A robot head has a dark, curved visor, 184 by 98 mm, lying in a rebate that takes any push from outside. We need the piece that keeps it there and lets it come out forwards for replacement, 100 a year. Take the neck axis at the top of the head's mounting plate as datum. The visor's inner face is 98 mm ahead of it, 18 mm up. Two M4 screws come up through the plate at 16 mm either side and 25 mm ahead, and end 5 mm above it. A neck clamp stands behind, reaching 19.2 mm ahead from 16 mm above the plate upwards; below that its foot reaches 15 mm ahead. Everything must pass through a face opening about 166 by 79 mm.

The visor can show no fastener, so it is bonded to a pad that follows its inner curve. The pad is 100 mm wide, 60 mm high and 3 mm thick, small enough to leave through the face opening with the visor. A 0.15 mm glue line is allowed for.

Two arms, 12 mm wide, run back from the pad to the screws. They are tall at the pad to brace it and fall to 10 mm at the heel, which keeps them under the neck clamp. Each has a 5 mm hole, 8 mm deep, for a 6 mm M4 insert; the screw fills 5 mm of it.

A doubly curved pad on two arms would be slow to mill, and 100 a year don't pay for a mould. It is printed in ABS, standing on its arms.

CAD program (CadQuery, mm):

```python
"""Visor carrier. The visor is bonded to its pad while it lies in the rebate. Two screws under the head hold its arms on the head plate; without them both slide out forward."""

import math
import cadquery as cq

SIDES = (-1, 1)
X = cq.Vector(1, 0, 0)
Z = cq.Vector(0, 0, 1)
BOND = 0.15
RING_POINTS = 40
EAR_X = 130
EAR_Z = 815
HEAD_ROWS = [  # distance from the middle, half depth, underside, crown, fullness below the ear line
    (0, 100, 751, 928.5, 2.5),
    (30, 98, 751, 925.5, 2.5),
    (58, 92, 752.5, 917, 2.45),
    (82, 83, 756, 904, 2.35),
    (102, 71, 762, 888, 2.25),
    (118, 56, 768.5, 871, 2.1),
    (EAR_X, 40.5, 774.5, 855.5, 2),
]
VISOR_T = 1.8
CARRIER_PAD, CARRIER_ARM_W, CARRIER_HEEL, CARRIER_SCREW_X, CARRIER_SCREW_Y = (100, 60, 3), 12, (-19, 10), 16, -25

INSERT_L = {3: 4, 4: 6}
PLATE_R = 4
SPEAKER = 36
HEAD_PLATE_TOP = EAR_Z - SPEAKER / 2
CARRIER_SCREWS = [(s * CARRIER_SCREW_X, CARRIER_SCREW_Y) for s in SIDES]


def oval_point(turn, a, b, fullness):
    c, s = math.cos(turn), math.sin(turn)
    r = (abs(c) ** fullness + abs(s) ** fullness) ** (-1 / fullness)
    return a * r * c, b * r * s


def loop(points):
    """A smooth closed wire through points."""
    slope = ((points[1] - points[-1]) * 8 - points[2] + points[-2]) / 12
    edge = cq.Edge.makeSpline(
        [*points, points[0]],
        tangents=[slope, slope],
        parameters=list(range(len(points) + 1)),
        scale=False,
    )
    return cq.Wire.assembleEdges([edge])


def sunk(rings, inset, axis):
    """Rings of points moved square to their skin by inset; the end rings stay flat across the axis."""
    last, out = len(rings) - 1, []
    for i, ring in enumerate(rings):
        normals = [
            (ring[(k + 1) % len(ring)] - ring[k - 1])
            .cross(rings[min(i + 1, last)][k] - rings[max(i - 1, 0)][k])
            .normalized()
            for k in range(len(ring))
        ]
        if i in (0, last):
            cap = axis if i else -axis
            normals = [(n + cap) / (1 + n.dot(cap)) for n in normals]
        out.append([point - n * inset for point, n in zip(ring, normals)])
    return out


def skull(inset=0):
    """The head from ear to ear; with an inset, the room inside."""
    rows = [(-x, *rest) for x, *rest in HEAD_ROWS[:0:-1]] + HEAD_ROWS
    turns = [math.tau * (k / RING_POINTS - 0.125) for k in range(RING_POINTS)]
    rings = [
        [
            cq.Vector(x, *oval_point(t, half, *((top - EAR_Z, 2) if math.sin(t) > 0 else (EAR_Z - low, fullness))))
            + Z * EAR_Z
            for t in turns
        ]
        for x, half, low, top, fullness in rows
    ]
    return cq.Workplane(obj=cq.Solid.makeLoft([loop(ring) for ring in sunk(rings, inset, X)]))


width, height, t = CARRIER_PAD
back, heel = CARRIER_HEEL
nose, down = HEAD_ROWS[0][1], (0, 0, -HEAD_PLATE_TOP)

part = (
    cq.Workplane("XZ", origin=(0, -nose / 2, 0))
    .center(0, height / 2)
    .rect(width, height)
    .extrude(nose)
    .edges("|Y and >Z")
    .fillet(2 * PLATE_R)
    .cut(skull(VISOR_T + BOND + t).translate(down))
)

arm = (
    cq.Workplane("YZ")
    .polyline([(-nose, 0), (back, 0), (back, heel), (-nose, height)])
    .close()
    .extrude(CARRIER_ARM_W / 2, both=True)
)
for x, _ in CARRIER_SCREWS:
    part = part.union(arm.translate((x, 0, 0)))

part = part.intersect(skull(VISOR_T + BOND).translate(down))

holes = cq.Workplane("XY").pushPoints(CARRIER_SCREWS).circle(5 / 2).extrude(INSERT_L[4] + 2)
result = part.cut(holes)
```
